- Closes the fixed part of a drone's right wing and holds the removable outer wing in place.
- Millimetres: x from the centreline (right is negative), y aft of the leading edge, z above ground.
- The fixed wing ends at x −154.8; the outer wing starts at x −157. Section there: NACA 4412, chord 134, 2.5° nose-up, leading edge z 62.
- Main spar: 8 × 6 tube at y 34, z 68.3, ending at x −155.8 with a 0.3 chamfer. A 6 mm spar from the outer wing slides into it.
- Rear spar: 4 mm, at y 78, z 66.3, passes right through.
- The outer wing has a pocket 17 deep, y 47.8–62.2, z 60.3–67.6, and an M3 screw that comes down at x −166, y 55.
- Twist about the main spar: up to 0.2 N m.
- The outer wing comes off for every transport. Dry use. 100 a year.

Only 2.2 mm lies between the two wings, so the rib is a 2 mm plate with 0.1 mm for glue. From it a tongue of 14 × 7 mm reaches 16 mm into the outer wing's pocket. An M3 insert in the tongue takes the screw, so the thread survives repeated use.

PETG suits this better than PLA, being less brittle. The rib is printed solid and flat with the tongue up, so bending pulls across the tongue's layers. If the tongue took all the twist alone, 21 mm behind the spar, it would see about 10 N. At its root that gives 10 × 16 / 114 = 1.4 MPa, low enough even across layers.

The main spar's bore narrows in a cone at its outer end. The spar's chamfer rests in it, which stops and centres the tube, while a 7 mm hole lets the sliding spar pass. The tongue's end is chamfered by 1 mm to find the pocket.

The model, in build123d:

```python
"""Right root rib."""

import math
from functools import cache
from build123d import *

GLUE = 0.1  # bond line between printed faces
PLAY = 0.2  # a printed bore is this much wider than what is glued in it
LEAD_IN = 0.4  # the main spar's bore starts to narrow this far short of the spar's end
INSERT_D = 4
LE_Z, INCIDENCE, TE_THICK = 62, 2.5, 0.9
THICK, CAMBER = 0.12, 0.04  # NACA 4412
CENTRE_CHORD, OUTER_CHORD = 143, 123
STUB_X, PANEL_X, TIP_X = 57, 157, 348
SPAR_Y, SPAR_Z, SPAR_D = 34, 68.3, 8
OUTER_SPAR_D = 6
REAR_SPAR_Y = 78
REAR_SPAR_Z = 66.3
REAR_SPAR_D = 4
ROOT_RIB = 2
TONGUE_Y = (48, 62)
TONGUE_Z = (60.5, 67.5)
TONGUE_L = 16
LOCK_X = 166
X = Vector(1, 0, 0)
CUT = Mode.SUBTRACT
FAR = 600


def block(x=(-FAR, FAR), y=(-FAR, FAR), z=(-FAR, FAR)):
    """A box between limits; an axis that is left out is unbounded."""
    return Solid.make_box(*(abs(b - a) for a, b in (x, y, z)), Plane((min(x), min(y), min(z))))


def rod(start, end, d):
    way = Vector(end) - Vector(start)
    return Solid.make_cylinder(d / 2, way.length, Plane(start, z_dir=way))


def spanwise(x, y, z, d):
    return rod((x[0], y, z), (x[1], y, z), d)


def upright(x, y, z, d):
    return rod((x, y, z[0]), (x, y, z[1]), d)


def foil(x, front, back, height, thick, camber=0, wall=0, swell=(1, 1)):
    """A NACA four-digit section at x over the chord line height(y). With wall: the room inside that skin."""
    chord = back - front

    def half(u):
        return 5 * thick * chord * (0.2969 * u ** 0.5 - 0.126 * u - 0.3516 * u ** 2 + 0.2843 * u ** 3 - 0.1036 * u ** 4) + TE_THICK / 2 * u

    def point(s):
        u = s * s
        arch = camber * chord * (1 - ((u - 0.4) / (0.4 if u < 0.4 else 0.6)) ** 2)
        mean, lean = sum(swell) / 2, (swell[0] - swell[1]) / 2 * math.tanh(4 * s)
        return Vector(x, front + u * chord, height(front + u * chord) + arch + math.copysign(half(u), s) * (1 + (mean + lean - 1) * (1 - u ** 4)))

    end = 1.0
    while wall and (point(end) - point(-end)).length < 2 * wall + 1.3:
        end -= 0.001
    places = [end * k / 10 for k in range(-10, 11)]
    points = [point(s) + (point(s + 0.001) - point(s - 0.001)).normalized().cross(X) * wall for s in places]
    return Wire([Edge.make_spline(points, parameters=list(range(21))), Edge.make_line(points[-1], points[0])])


def chord_at(x):
    return CENTRE_CHORD + (OUTER_CHORD - CENTRE_CHORD) * x / TIP_X


def wing_section(x, front, back, rise=0, wall=0, swell=(1, 1)):
    return foil(x, front, back, lambda y: LE_Z + rise - y * math.tan(math.radians(INCIDENCE)), THICK, CAMBER, wall, swell)


def wing_body(x0, x1, wall=0):
    return Solid.make_loft([wing_section(x, 0, chord_at(x), wall=wall) for x in (x0, x1)], ruled=True)


ROOT_X = (STUB_X + GLUE, PANEL_X - ROOT_RIB - 2 * GLUE)
MAIN_SPAR_X = ROOT_X[1] + 1


@cache
def make_left_root_rib():
    with BuildPart() as rib:
        add(wing_body(ROOT_X[1] + GLUE, PANEL_X - GLUE))
        add(block((PANEL_X - 1, PANEL_X + TONGUE_L), TONGUE_Y, TONGUE_Z))
        chamfer(rib.faces().sort_by(Axis.X)[-1].edges(), 1)
        shoulder = MAIN_SPAR_X - LEAD_IN  # the two ribs centre the main spar by its chamfers
        add([spanwise((0, shoulder), SPAR_Y, SPAR_Z, SPAR_D + PLAY), spanwise((0, FAR), SPAR_Y, SPAR_Z, OUTER_SPAR_D + 1)], mode=CUT)
        add(Solid.make_cone((SPAR_D + PLAY) / 2, OUTER_SPAR_D / 2, (SPAR_D + PLAY - OUTER_SPAR_D) / 2, Plane((shoulder, SPAR_Y, SPAR_Z), z_dir=X)), mode=CUT)
        add(spanwise((0, FAR), REAR_SPAR_Y, REAR_SPAR_Z, REAR_SPAR_D + PLAY), mode=CUT)
        add(upright(LOCK_X, sum(TONGUE_Y) / 2, TONGUE_Z, INSERT_D), mode=CUT)
    return rib.part


part = make_left_root_rib()
plane = Plane.YZ

with BuildPart() as other:
    add(part)
    mirror(about=plane, mode=Mode.REPLACE)

result = other.part
```
